A link is needed to carry the stroke of a breaker's spring mechanism across to the shaft that moves its contacts.

- Pin centres: 246.7 mm apart.
- Shaft end: a crank with a 10.1 mm eye, in the layer in front; mid-planes 5.8 mm apart.
- Drive end: a lever with a 10.1 mm eye, in the layer behind; mid-planes 5.3 mm apart.
- The layer left for the link is 5.6 mm deep.
- Stroke about 25 mm. If the contacts stick, the springs pull with 3.0 kN when closing and push with 2.3 kN when earthing.
- Some 74 to 99 mm from the shaft pin, a trip hook hangs down to 11 mm above the line through the pins.
- When the breaker trips, a pin on the trip latch, with a spring hooked to it, swings down through the link's layer. As the link moves back, the spring's hook on this pin comes to 8.1 mm above the same line, some 110 to 122 mm from the shaft pin.
- Quantity 2,000 a year; indoors, greased joints.

Crank and lever lie in different layers, so the link is bent sideways as well as pulled. That settles the material. At the shaft end 3.0 kN acts 5.8 mm off the link's mid-plane, on an eye with 10 mm of metal left beside its hole: 3,000 x 5.8/(10 x 5²/6) = 418 MPa, plus 60 MPa of direct pull. S355 would yield. I take 450 HB wear plate, 5 mm thick, which leaves 0.6 mm of play in the layer.

Between the eyes the bar is 20 mm deep. As a pin-ended strut it would buckle sideways at about π² x 210,000 x 208/246.7² = 7 kN, three times the push.

The depth is not centred: 8 mm lie above the line of the pins and 12 mm below. With 12 mm on top, the link would touch the trip hook. Even 10 mm, a centred bar, would strike the latch's pin as the breaker opens. The 8 mm drawn pass the spring's hook on that pin by only 0.1 mm, less than the laser's tolerance and the play in the joints can use up. So the top edge must come down to 7 mm, which leaves 1.1 mm; the bar is then 19 mm deep and still buckles only at about 7 x 19/20 = 6.7 kN.

Both eyes are 20 mm across and reamed to grip hardened 10 mm pins, which turn in the neighbours' eyes. The outline is laser-cut.

The part in build123d (millimetres):

```python
"""Breaker link."""

from functools import cache
from math import cos, dist, radians, sin
from build123d import *

CLOSE_Z = 892
SPINDLE_X, BREAKER_X = 126, 155  # from the middle of a way
SHAFT_X = -90
SHAFT_Z = 912
SHAFT_SWING = 35
CAM_T = 5
CAM_SWING = 35
CAM_ARM = 42
LINK_AT = 27
HALF_STROKE = CAM_ARM * sin(radians(CAM_SWING / 2))
CAM_RISE = CAM_ARM * cos(radians(CAM_SWING / 2))
SHAFT_CRANK = HALF_STROKE / sin(radians(SHAFT_SWING))
TIGHT = 0.03  # what a press fit has in its sizes
CUT = Mode.SUBTRACT


def polar(r, angle, about=(0, 0)):
    return about[0] + r * cos(radians(angle)), about[1] + r * sin(radians(angle))


def spindle_x(breaker):
    return BREAKER_X if breaker else SPINDLE_X


def link_ends(breaker):
    return polar(SHAFT_CRANK, 90 + SHAFT_SWING, SHAFT_AT), (spindle_x(breaker) - HALF_STROKE, CLOSE_Z + CAM_RISE + LINK_AT)


SHAFT_AT = (SHAFT_X, SHAFT_Z)


def raised(sketch, z0, z1, on=Plane.XY, mode=Mode.ADD, draft=0):
    """A sketch extruded from z0 to z1 above a plane."""
    extrude(on.offset(z0) * sketch, abs(z1 - z0), dir=on.z_dir * (1 if z1 > z0 else -1), taper=draft, mode=mode)


def rounds(d, z0, z1, at=((0, 0),), on=Plane.XY, mode=Mode.ADD):
    with Locations(*(on.location * Pos(x, y, (z0 + z1) / 2) for x, y in at)):
        Cylinder(d / 2, abs(z1 - z0), mode=mode)


def holes(d, z0, z1, at=((0, 0),), on=Plane.XY):
    rounds(d, z0, z1, at, on, CUT)


def seats(d, t, at=((0, 0),)):
    """Reamed holes that grip a dowel or a bush."""
    holes(d - TIGHT, 0, t, at)


def outline(points, r=0):
    """A polygon with all corners rounded by r; a third number rounds that corner alone."""
    corners = [p[:2] for p in points]
    area = sum(a[0] * b[1] - b[0] * a[1] for a, b in zip(corners, corners[1:] + corners[:1]))
    with BuildSketch() as s:
        Polygon(*(corners if area > 0 else corners[::-1]), align=None)
        if r:
            fillet(s.vertices(), r)
        for x, y, radius in (p for p in points if len(p) > 2):
            fillet(s.vertices().sort_by_distance((x, y, 0))[0], radius)
    return s.sketch


def link(breaker):
    long = dist(*link_ends(breaker))
    ends = [(0, 0), (long, 0)]
    with BuildPart() as p:
        raised(outline([(0, -7), (40, -12), (long - 40, -12), (long, -7), (long, 7), (long - 40, 8), (40, 8), (0, 7)]), 0, CAM_T)
        rounds(20, 0, CAM_T, ends)
        seats(10, CAM_T, ends)
    return p.part


@cache
def make_breaker_link():
    return link(True)


result = make_breaker_link()
```
